This shaft joins a drone's plastic gear to its propeller. Datum: lower end z 0; mm.

- Gear, acetal: bore 2.0 from z 0.7 to 5.7, with a recess below it 3.0 across. It goes on from the top, and must neither slip nor pull off downward.
- Thrust washer above the gear, bore 2.2.
- Two bronze bushes, bore 2.0, at z 6.0 to 9.3 and z 25.2 to 28.5.
- Drive sleeve, acetal: blind bore 1.6 from z 29.0 to 32.6, pressed on last. It must stop 0.5 above the upper bush, without a gauge.
- Torque 8.7 mNm at most; lift 0.65 N; about 6,700 rpm.
- Outdoor air, sometimes damp.
- 400,000 a year.

At 400,000 a year, heading the shaft from wire wastes almost no metal and forms the gear's stop in the same blow. The wire is 304 stainless, for damp air.

The head, 2.8 mm across and 0.7 mm high, sits in the gear's recess and holds the gear against the pull of the lift. Above it a knurl of 2.1 mm over its crests grips the 2.0 mm bore.

The journal is ground to 1.96 mm. That leaves 0.04 mm of play in the bushes and also lets the gear slide over it to its seat.

The top steps down to a knurled spigot of 1.7 mm for the sleeve's 1.6 mm bore. The sleeve bottoms on the shaft's tip, so the length of 32.6 mm sets the 0.5 mm of end play.

Strength is no concern: at the spigot, whose core under the knurl is about 1.5 mm, 16 x 8.7 / (π x 1.5³) gives a shear stress of 13 MPa.

CAD program (OpenSCAD, mm):

```openscad
// Rotor shaft.
// The gear stops on its head and the sleeve on its tip, so that its length sets the end play

$fn = 96;

gap = 0.1;   // the tip's taper a side
lead = 0.3;  // length of each taper
knurl_fit = 0.1;

shaft_d = 2;
shaft_play = 0.04;
shaft_l = 32.6;
spigot_d = 1.7;
spigot_l = 3.5;
shaft_head_d = 2.8;
shaft_head_h = 0.7;
gear_seat_l = 4.5;

// Head, gear seat, journal and spigot, as [r, z]; both seats are drawn over their knurls.
module shaft_profile(journal) {
    head = shaft_head_d / 2;
    seat = (shaft_d + knurl_fit) / 2;
    tip = spigot_d / 2;
    seat_top = shaft_head_h + gear_seat_l;
    neck = shaft_l - spigot_l;

    polygon([
        [0, 0],
        [head - 0.2, 0],
        [head, 0.2],
        [head, shaft_head_h],
        [seat, shaft_head_h],
        [seat, seat_top - lead],
        [journal / 2, seat_top],
        [journal / 2, neck - lead],
        [tip, neck],
        [tip, shaft_l - lead],
        [tip - gap, shaft_l],
        [0, shaft_l]
    ]);
}

module rotor_shaft() {
    rotate_extrude()
        shaft_profile(shaft_d - shaft_play);
}

rotor_shaft();
```
